- The playing surface of a ukulele with a 346 mm scale and twelve frets, the twelfth at the body joint.
- Datum: the joint, on the neck's flat face, which is level with the soundboard.
- Neck face: 44.5 mm wide at the joint, 35 mm at the nut, 173 mm away.
- Past the joint lie 1.8 mm of soundboard and a block reaching 21.5 mm into the body. The soundhole starts at 51 mm.
- Fret wire stands 0.8 mm high; its barbed tang needs a slot 0.6 mm wide and 1.7 mm deep.
- Pearl dots, 4 mm across and 1.5 mm thick, mark frets 5, 7 and 10 singly and 12 as a pair.
- The strings' undersides are 5 mm above the neck's face at the nut and 7.2 mm at the joint. They should clear the twelfth fret by 2 to 3 mm.
- The strings try to fold the joint with 1.6 N m.
- Sweat and fingernails wear it. 40 a year.

String height settles the thickness. At 4 mm, with 0.8 mm of fret on top, the strings clear the twelfth by 2.4 mm, and 2.3 mm of wood remains under the slots.

Rosewood resists nails and sweat with only an oil finish. The outline is routed. The twelve slots are cut with a slitting saw on a mill and run straight across, so each tang can be pressed in from above. Each lies at 346 × 2^(−n/12) from the saddle end of the scale, which puts the twelfth exactly on the joint.

The board runs on past the joint, 14 mm at its edges and 20 mm on the centreline. That stays over the block, so the glued end helps to tie neck and body together. Dot pockets are 4.1 mm wide for glue and 1.5 mm deep, so the dots finish flush. The long upper edges have a 0.3 mm chamfer for the hand.

CAD program (FreeCAD, mm):

```python
"""Fretboard."""

import math

import FreeCAD as App
import Part
from FreeCAD import Vector

SCALE = 346
NUT_Y = SCALE / 2
NUT_W, JOINT_W = 35, 44.5
CROWN_R = 50


def half_width(y):
    return (JOINT_W + (NUT_W - JOINT_W) * y / NUT_Y) / 2


BOARD_T, BOARD_END, BOARD_POINT = 4, 14, 6
FRETS = [SCALE * 2 ** (-n / 12) - NUT_Y for n in range(1, 13)]
FRET_SLOT_W, FRET_SLOT_H = 0.6, 1.7  # the standard slot for barbed fret wire
DOT_T = 1.5
DOT_HOLE = 4.1
DOTS = [(x, (FRETS[n - 1] + FRETS[n - 2]) / 2) for n, x in ((5, 0), (7, 0), (10, 0), (12, -6.5), (12, 6.5))]
CHAMFER = 0.3


def crown_arc(start, end):
    """Arc of CROWN_R from start to end, bowed to the right of the chord."""
    chord = end - start
    sagitta = CROWN_R - math.sqrt(CROWN_R**2 - (chord.Length / 2) ** 2)
    bow = Vector(chord.y, -chord.x, 0) * (sagitta / chord.Length)
    return Part.Arc(start, (start + end) * 0.5 + bow, end).toShape()


nut_left = Vector(-NUT_W / 2, NUT_Y, 0)
nut_right = Vector(NUT_W / 2, NUT_Y, 0)
end_right = Vector(half_width(-BOARD_END), -BOARD_END, 0)
point = Vector(0, -BOARD_END - BOARD_POINT, 0)
end_left = Vector(-half_width(-BOARD_END), -BOARD_END, 0)

outline = Part.Wire([
    Part.makeLine(nut_left, nut_right),
    Part.makeLine(nut_right, end_right),
    crown_arc(end_right, point),
    crown_arc(point, end_left),
    Part.makeLine(end_left, nut_left),
])
board = Part.Face(outline).extrude(Vector(0, 0, BOARD_T))

# the two long sides of the top
long_sides = [e for e in board.Edges if e.BoundBox.ZMin > BOARD_T / 2 and e.Length > NUT_Y]
board = board.makeChamfer(CHAMFER, long_sides)

slots = [
    Part.makeBox(
        2 * JOINT_W, FRET_SLOT_W, FRET_SLOT_H,
        Vector(-JOINT_W, y - FRET_SLOT_W / 2, BOARD_T - FRET_SLOT_H),
    )
    for y in FRETS
]
dots = [Part.makeCylinder(DOT_HOLE / 2, DOT_T, Vector(x, y, BOARD_T - DOT_T)) for x, y in DOTS]

result = board.cut(slots + dots)
Part.show(result)
```
